A suction turbine blows its damp exhaust through a hole in a steel side plate. The joint between them must not leak into the machine, where electronics stand.

- The turbine's outlet ends in a flat flange 56 mm across, with a 34 mm bore.
- The side plate's hole is 38 mm and on the same axis. The plate's sloping top edge passes 26.5 mm from that axis.
- The two faces are parallel and 5.7 mm apart, and welding and mounting shift that gap a little.
- The turbine is screwed to another wall. No screws pull this joint together, and the turbine must not be pushed off its seat.
- The turbine is slid in sideways, across the joint.
- Pressure is close to that of the room.

Please plan for 300 pieces a year.

No screws close this joint, so the seal must fill the gap by its own spring and push back only lightly. Soft closed-cell foam does that, where solid rubber would load the turbine's mounting. Open cells would soak up the damp and let it through.

The ring is 8 mm thick for a 5.7 mm gap. It is squeezed by 2.3 mm, or 29 %, and still touches both faces if the gap opens by a millimetre.

Its outside is 56 mm, the size of the flange, and its bore is 38 mm, the size of the plate's hole, so no foam hangs in the air stream. That leaves a band 9 mm wide to seal on, and 7.5 mm at the top, where the ring stands 1.5 mm over the plate's edge. At so little pressure that is still enough. The ring is stuck to the side plate first, so that it stays put as the flange slides across. It is cut flat from sheet by laser, without a die.

The model, in FreeCAD:

```python
"""Air gasket."""

import FreeCAD as App
import Part
from FreeCAD import Vector

AIR_D = 36
GASKET = 8
GASKET_D = 56

gasket = Part.makeCylinder(GASKET_D / 2, GASKET)
bore = Part.makeCylinder((AIR_D + 2) / 2, GASKET + 2, Vector(0, 0, -1))

result = gasket.cut(bore)
Part.show(result)
```
